Each front wing of a drone needs a strip that closes it ahead of the elevator and holds the elevator's hinges. From the hinge axis, the strip's aft face must be 15 mm ahead, and one rib inside the wing ends 19 mm ahead. Two more ribs pass the strip's ends, 475 mm apart along it. The skins above and below are about 20 mm apart there and close in slightly toward the tail. Four aluminium hinge stems, 4 mm across, enter at the axis's height, 28, 117, 163 and 429 mm from the inner end of the 467 mm axis. A pushrod pulls or pushes with up to 136 N at 146 mm. Rain reaches the aft face through the hinge gap. Two per aircraft make 120 a year.

Most of the pushrod's 136 N goes into the two hinges beside it, along their stems. The nearer one, at 163 mm, takes up to 136 × 29 / 46 = 86 N. The stems are held by glue, so thickness matters. Four millimetres gives π × 4 × 4 = 50 mm² round each stem, and 1.7 MPa in the glue.

Four millimetres also fills the space between the rib's end and the required aft face. Birch plywood suits this: it takes glue in its holes and on its edges, and the laser cuts the curved outline and the four holes in one go, so the hinges line up. The holes are 4.2 mm, for a thin glue line.

The outline stays 0.1 mm inside both skins, measured at whichever face is lower, so a square-cut edge fits. Since rain reaches the aft face, the strip is sealed with paint, masked where it is glued.

A strip kept within the elevator's ends would be 463 mm long and stop about 6 mm short of the rib at each end, so rain could pass into the wing there. This one runs on by 5 mm at each end, to 473 mm. The ribs cross its ends at a slant, which leaves 0.5 to 1.9 mm; thickened glue fills that.

CAD program (CadQuery, mm):

```python
"""Elevator cove web.

x runs along the hinge axis from its inner end, y aft, z up. z = 0 is the axis's height;
y = 0 is the middle of the strip's thickness, 17 mm ahead of the axis.
"""

import math
import cadquery as cq

WING_WALL = 1.2
BOND = 0.1  # glue line between a skin and what is bonded into it
THICKEST = 0.35  # of the chord
TRAILING = 1.1  # half the thickness of a trailing edge
FRONT = ((100, 128, 985, 146), (200, 153, 820, 112), (300, 161, 619, 79), (400, 153, 464, 54), (520, 133, 396, 43), (700, 90, 338, 39), (1042, 8, 226, 35), (1400, -77, 108, 30), (1710, -151, 8, 26))
ABOVE = 0.62
WEB_T = 4
INNER, OUTER = (492, 365), (934, 215)
HINGE_Z = 2.5
HINGES = (0.06, 0.25, 0.35, 0.92)
HINGE_PIN = 4
HINGE_WEB = 15  # from the hinge line to the fixed web ahead
RUN_ON = 5  # the strip runs on so far at each end, and glue closes what is left to the rib


def along(rows, at):
    """The columns of rows at a value of the first, on curves that never overshoot."""
    k = min(max(sum(r[0] <= at for r in rows) - 1, 0), len(rows) - 2)
    step = rows[k + 1][0] - rows[k][0]
    t = (at - rows[k][0]) / step

    def slope(j, i):
        spans = [(rows[m + 1][0] - rows[m][0], rows[m + 1][i] - rows[m][i]) for m in (max(j - 1, 0), min(j, len(rows) - 2))]
        (h0, p), (h1, q) = [(h, rise / h) for h, rise in spans]
        return 3 * (h0 + h1) / ((h0 + 2 * h1) / p + (2 * h0 + h1) / q) if p * q > 0 else 0

    return [(1 + 2 * t) * (1 - t) ** 2 * rows[k][i] + t * (1 - t) ** 2 * step * slope(k, i) + t * t * (3 - 2 * t) * rows[k + 1][i] + t * t * (t - 1) * step * slope(k + 1, i) for i in range(1, len(rows[0]))]


def aerofoil(u, high, full):
    """Height over the chord plane at u of the chord."""
    if u < THICKEST:
        return high * (1 - (1 - max(u, 0) / THICKEST) ** full) ** (1 / full)
    s = (u - THICKEST) / (1 - THICKEST)
    return TRAILING + (high - TRAILING) * (1 - 1.5 * s * s + 0.5 * s ** 3)


def wing_z(side, x, y, inset):
    """z of the upper (side 1) or lower (-1) surface in the wing's frame, moved in by inset."""
    def high(x, y):
        le, te, thick = along(FRONT, x)
        return aerofoil((y - le) / (te - le), thick * (ABOVE if side > 0 else 1 - ABOVE), 2 if side > 0 else 2.3)

    downhill = complex(high(x - 0.05, y) - high(x + 0.05, y), high(x, y - 0.05) - high(x, y + 0.05))
    rim = [(inset * math.sin(a) * downhill / (abs(downhill) or 1), inset * math.cos(a)) for a in steps(0, 1.5, 10)]
    return side * min(high(x + way.real, y + way.imag) - drop for way, drop in rim)


def steps(first, last, count):
    return [first + (last - first) * k / count for k in range(count + 1)]


def skin_z(side, x, y, inset):
    """wing_z in the hinge's frame."""
    dx, dy = (OUTER[0] - INNER[0]) / length, (OUTER[1] - INNER[1]) / length
    return wing_z(side, INNER[0] + x * dx - y * dy, INNER[1] + x * dy + y * dx, inset) - HINGE_Z


y, length = -(HINGE_WEB + WEB_T / 2), math.dist(INNER, OUTER)
skew = y * (OUTER[1] - INNER[1]) / (OUTER[0] - INNER[0])
xs = steps(skew + WEB_T / 2 - RUN_ON, length + skew - WEB_T / 2 + RUN_ON, 20)
upper, lower = [
    [(x, side * min(side * skin_z(side, x, y + dy, WING_WALL + BOND) for dy in (-WEB_T / 2, WEB_T / 2))) for x in xs[::side]]
    for side in (1, -1)
]
knots = list(range(len(xs)))

result = (
    cq.Workplane("XZ")
    .spline(upper, parameters=knots)
    .lineTo(*lower[0])
    .spline(lower, parameters=knots)
    .close()
    .pushPoints([(share * length, 0) for share in HINGES])
    .circle(HINGE_PIN / 2 + BOND)
    .extrude(WEB_T / 2, both=True)
)
```
